A cryopump reports its coldest temperature through a sealed electrical receptacle. This part closes the sensor port in the pump's base and carries the receptacle.

- Port: a 17.2 mm hole. Round its mouth, a pocket 22 mm across and 1.4 mm deep holds a 17.2 x 1.78 mm O-ring.
- Four M4 tapped holes lie on a 31 mm circle, at 45 degrees to the line towards the pump's axis.
- Receptacle: 18 mm round body for solder mounting. Its pins and two fine leads face down into the port.
- Room: a wall stands 21.5 mm from the port's axis on one side. The base's flat face ends 21.1 mm from it on the other.
- High vacuum below (1e-9 mbar), air above; up to 25 kPa gauge from below and 70 °C during regeneration.
- 600 a year.

The port needs a small vacuum-tight lid with a seat for a soldered receptacle. I turn it from 304 bar, which suits high vacuum, and drill four 4.5 mm holes.

A 17.1 mm spigot, 4 mm long, centres it in the port. The flat face round the spigot presses the O-ring from 1.78 to 1.4 mm, a squeeze of 21%.

The disc is 41 mm across. That leaves 2.75 mm of metal outside the screw holes, 1 mm to the wall and 0.6 mm to the edge of the base's flat.

The receptacle sits in a socket 18.1 mm across and 3 mm deep, with 0.05 mm all round for solder. Below it a 12 mm bore lets the pins and leads through and leaves a 3 mm ledge for the body to stand on. The M4 heads, 7 mm across, stay 3 mm clear of the body. Atmosphere pushes on the lid with only 0.1 MPa x 380 mm² = 38 N, so the 5 mm disc is amply strong.

The part in CadQuery (millimetres):

```python
"""Sensor flange."""

import cadquery as cq

M3, M4, M5, M6 = (3, 0.5), (4, 0.7), (5, 0.8), (6, 1)
CLEAR = {M3: 3.4, M4: 4.5, M5: 5.5, M6: 6.6}
SLIP = 0.1
EDGE = 0.5
PORT_D, PORT_T, PORT_PCD, PORT_HOLE, PORT_PILOT = 41, 5, 31, 17.2, 4
RECEPTACLE_D = 18
RECEPTACLE_SOCKET = 3
SENSOR_BORE = 12

flange = cq.Workplane("XY").circle(PORT_D / 2).extrude(PORT_T).faces(">Z").edges().chamfer(EDGE)
pilot = (
    cq.Workplane("XY")
    .circle((PORT_HOLE - SLIP) / 2)
    .extrude(-PORT_PILOT)
    .faces("<Z")
    .edges()
    .chamfer(EDGE)
)

result = (
    flange.union(pilot)
    .faces(">Z")
    .workplane(origin=(0, 0, PORT_T))
    .cboreHole(SENSOR_BORE, RECEPTACLE_D + SLIP, RECEPTACLE_SOCKET)
    .faces(">Z")
    .workplane(origin=(0, 0, PORT_T))
    .polarArray(PORT_PCD / 2, 45, 360, 4)
    .hole(CLEAR[M4])
)
```
